A depth camera looks out through a narrow slot in the front of a mobile robot's base. Please design its support; we need 1,500 a year.

Datum: top of the base plate, the robot's centreline, and the plane of the camera's back. The camera is 90 × 25 × 25 mm, weighs 72 g and points forwards. It has two M3 threads in its back, 45 mm apart, 41 mm above the plate. The base plate has two M4 threads, 68 mm apart, 16 mm ahead of the camera's back.

Keep within 25 mm ahead of that plane at plate level, where cable grommets begin, and within 48 mm of the centreline. Circuit boards start 10 mm behind the plane. A screwdriver reaches the plate's screws from above before the camera is fitted. The camera must keep its aim while the robot rolls over floor joints. The space is dry and closed.

The camera's back is upright and the plate is level, so one bend does the job: an angle of 2 mm mild steel S235, laser-cut, bent and zinc plated. No tool is needed for 1,500 a year.

The upright leg is 84 mm wide and 51 mm high. That leaves 10 mm of sheet above the camera's screws, which pass two 3.4 mm holes at 41 mm height. Its front face is the camera's seat, and its rear face lies only 2 mm behind, well clear of the boards.

The foot points forwards, under the camera, because there is more room there than behind. It ends 24 mm ahead of the camera's back, 1 mm short of the grommets. Two 4.5 mm holes, 68 mm apart, fit the plate's threads and leave a little play for squaring the camera to its slot. With a 72 g camera the wide, short leg is stiff without ribs.

The model, in CadQuery:

```python
"""Camera bracket."""

import cadquery as cq

SIDES = (1, -1)  # left, right
CLEAR = {3: 3.4, 4: 4.5, 5: 5.5, 6: 6.6}


def pairs(*places):
    """Each place on the left, followed by its twin on the right."""
    return [(side * x, y) for x, y in places for side in SIDES]


SENSOR_Z = 117
CHASSIS_Z = 68
CHASSIS_T = 8
SHEET_T = 2
CHASSIS_TOP = CHASSIS_Z + CHASSIS_T
CAMERA_Y, CAMERA_PITCH, CAMERA_FOOT = -178, 45, pairs((34, -194))


def angle_bracket(width, foot, height):
    """An angle of sheet: its upright leg's outer face is Y = 0, and its foot points to -Y."""
    t = SHEET_T
    r = t  # the inside radius
    return (
        cq.Workplane("YZ")
        .moveTo(-foot, 0)
        .lineTo(-r - t, 0)
        .tangentArcPoint((0, r + t), relative=False)
        .lineTo(0, height)
        .lineTo(-t, height)
        .lineTo(-t, r + t)
        .tangentArcPoint((-r - t, t), relative=False)
        .lineTo(-foot, t)
        .close()
        .extrude(width / 2, both=True)
    )


foot_holes = (
    cq.Workplane("XY")
    .pushPoints([(x, y - CAMERA_Y - SHEET_T) for x, y in CAMERA_FOOT])
    .circle(CLEAR[4] / 2)
    .extrude(SHEET_T)
)
camera_holes = (
    cq.Workplane("XZ")
    .pushPoints(pairs((CAMERA_PITCH / 2, SENSOR_Z - CHASSIS_TOP)))
    .circle(CLEAR[3] / 2)
    .extrude(SHEET_T)
)

bracket = angle_bracket(84, 26, SENSOR_Z + 10 - CHASSIS_TOP).cut(foot_holes).cut(camera_holes)

result = bracket
```
